- One of two folding blades on a drone's rotor that turns clockwise, seen from above.
- Datum: the rotor's shaft. The blade pivots on an upright steel pin of 7.9 mm, 28 mm from it.
- Between the nylon washers (16 mm outside diameter) above and below, the blade has 8.2 mm of height. A wave washer above the upper one, 0.8 mm high as fitted, takes up the play with 80 N.
- A post of 8 mm diameter stands between pivot and shaft, 17 mm from the pin's axis.
- Two blades together should lift 11.7 kg at 4,170 rpm, within the motor's peak of 6.5 N m.
- The tip must stay within 380 mm of the shaft, as the next rotor is 814 mm away.
- Swings out by spin, folds by hand.
- Rain, spray, grit, -20 to 50 °C.
- 6,000 a year, replaced often by hirers.

Blades get broken, so they must be cheap and alike: injection moulded, in nylon with 30 % glass for stiffness.

The tip is at 340 mm, leaving 134 mm between neighbouring discs. The outer part is twisted for a pitch near 420 mm: 17 degrees at 220 mm radius, 11 at the tip. The chord is widest, 65 mm (60 mm seen from above), at 102 mm radius. The lift is an estimate, to be tested.

About 57 g at a mean radius of 148 mm pulls 0.057 x 0.148 x 437² = 1.6 kN. The neck, 23 mm wide and 6.1 mm thick, has some 124 mm², so 13 MPa from the pull alone. Beside the pin's bore some 100 mm² are left, so 16 MPa. Lift adds bending at the neck, which makes it the place to watch in endurance tests.

The eye is 23 mm in diameter and clears the post by 1.5 mm. Its faces are 8.2 mm apart, with an 8.2 mm bore. The gate sits on a flat at the eye's inner end, so the glass flows lengthwise. Edges keep a 1 mm land, which fills and resists chips.

The anticlockwise blade of the neighbouring rotors has the same eye, so it fits this hub too, and there it would push air upward. Without a mark, only the twist would tell the two apart. So the blade's top bears the letters CW, 5 mm high and raised 0.3 mm, 60 mm from the shaft, where the hub's plate doesn't hide them. A hirer matches them with those on the old blade. The anticlockwise blade's designer is asked for CCW in the same place, equally high and raised.

CAD program (build123d, mm):

```python
"""Clockwise blade. The origin is on the pin's axis, midway up the eye; the shaft is at x = -28, and z points up."""

import math
from build123d import *

BLADE_PIVOT = 28
HUB_PAD = 52
HUB_PLATE_Z = 63
BLADE_BORE = 8
WASHER, WAVE, EYE_D, EYE_PAD = 1, 0.8, 23, 14  # nylon washers, and a wave washer as fitted
BLADE_Z = (HUB_PAD + HUB_PLATE_Z - WAVE) / 2
MARK_AT, MARK_RISE = 60, 0.3  # the middle of the letters, from the shaft, and their height above the blade's top
MARK = [[(-2, 2.5), (-5, 2.5), (-6, 1.5), (-6, -1.5), (-5, -2.5), (-2, -2.5), (-2, -1.6), (-4.6, -1.6), (-5.1, -1.1), (-5.1, 1.1), (-4.6, 1.6), (-2, 1.6)],  # C
        [(-1, 2.5), (0.5, -2.5), (1.5, -2.5), (2.5, 0.83), (3.5, -2.5), (4.5, -2.5), (6, 2.5), (5, 2.5), (4, -0.83), (3, 2.5), (2, 2.5), (1, -0.83), (0, 2.5)]]  # W
BLADE_ROWS = [(BLADE_PIVOT, 10.5, -10.5, 5.9, 0), (35, 11.2, -11.2, 5.9, 0), (41, 11.5, -11.5, 6.1, 0), (58, 16, -20, 6.1, 10), (79, 21, -34, 5.4, 19), (102, 23, -37, 4.6, 23), (150, 22, -32, 4.2, 22),
              (220, 18, -25, 3.4, 17), (290, 14, -18, 2.6, 13), (325, 12, -14, 2.2, 11.5), (336, 9, -11, 2, 11), (340, 4, -7, 1.8, 11)]


def tan(degrees):
    return math.tan(math.radians(degrees))


def inset(outline, by):
    """An anticlockwise outline with every side moved inward."""
    out = []
    for a, b, c in zip(outline[-1:] + outline[:-1], outline, outline[1:] + outline[:1]):
        m, n = (Vector(p[1] - q[1], q[0] - p[0]).normalized() for p, q in ((a, b), (b, c)))
        corner = Vector(b) + (m + n) * (by / (1 + m.dot(n)))
        out.append((corner.X, corner.Y))
    return out


def faceted(outline, levels):
    """A solid with flat facets through levels (z, inset) of one outline."""
    return Solid.make_loft([Wire.make_polygon([(x, y, z) for x, y in inset(outline, by)]) for z, by in levels], ruled=True)


def section_of(points):
    """A half section (radius, height) to revolve about z."""
    return Face(Wire.make_polygon([(r, 0, z) for r, z in points]))


def blade_stations():
    """The rows, with more between the distant ones so that the loft stays fair."""
    rows = [BLADE_ROWS[0]]
    for a, b in zip(BLADE_ROWS, BLADE_ROWS[1:]):
        steps = max(round((b[0] - a[0]) / 24), 1)
        rows += [tuple(p + (q - p) * i / steps for p, q in zip(a, b)) for i in range(1, steps + 1)]
    return rows


AEROFOIL = [(0, 0), (0.06, 0.5), (0.16, 0.85), (0.33, 1), (0.55, 0.85), (0.78, 0.48), (1, 0)]  # share of the chord, share of the thickness


def mean_line(hand, radius, lead, trail, thick, pitch):
    """The middle of one section; hand 1 turns anticlockwise."""
    points = []
    for f, _ in AEROFOIL:
        y = lead + (trail - lead) * f
        points.append(Vector(radius - BLADE_PIVOT, hand * y, y * tan(pitch) + 0.12 * (lead - trail) * f * (1 - f) * min(pitch / 6, 1)))
    return points


def aerofoil(hand, radius, lead, trail, thick, pitch):
    """One section, with a land of 1 mm at each edge; toward the eye the land grows, and the section is nearly full."""
    middle, land = mean_line(hand, radius, lead, trail, thick, pitch), 1 + 4 * max(1 - (radius - BLADE_PIVOT) / 50, 0)
    top, under = ([p + Vector(0, 0, side * (land + (thick - land) * full) / 2) for p, (_, full) in zip(middle, AEROFOIL)] for side in (1, -1))
    spline = lambda points: Edge.make_spline(points, parameters=[0, 0.09, 0.2, 0.36, 0.57, 0.79, 1])
    return Wire([spline(top), Edge.make_line(top[-1], under[-1]), spline(under), Edge.make_line(under[0], top[0])])


hand = -1

eye, rim, r, pad = BLADE_Z - HUB_PAD - WASHER, BLADE_ROWS[0][3] / 2 + 0.15, EYE_D / 2, EYE_PAD / 2
with BuildPart() as blade:
    add(Solid.make_loft([aerofoil(hand, *row) for row in blade_stations()]))
    revolve(section_of([(0, -eye), (pad, -eye), (pad + 0.3, -rim), (r - 0.1, -rim), (r, 0), (r - 0.1, rim), (pad + 0.3, rim), (pad, eye), (0, eye)]), Axis.Z)
    add(faceted([(-EYE_D, -r), (0.5 - r, -r), (0.5 - r, r), (-EYE_D, r)], [(-eye, -0.06), (0, 0), (eye, -0.06)]), mode=Mode.SUBTRACT)  # flat for the gate
    Hole(BLADE_BORE / 2 + 0.1)
    with BuildPart():  # the letters CW, which follow the blade's top
        with BuildSketch():
            with Locations((MARK_AT - BLADE_PIVOT, 0)):
                for letter in MARK:
                    Polygon(*letter, align=None)
        extrude(amount=8)
        add(Pos(0, 0, MARK_RISE) * blade.part, mode=Mode.INTERSECT)

result = blade.part
```
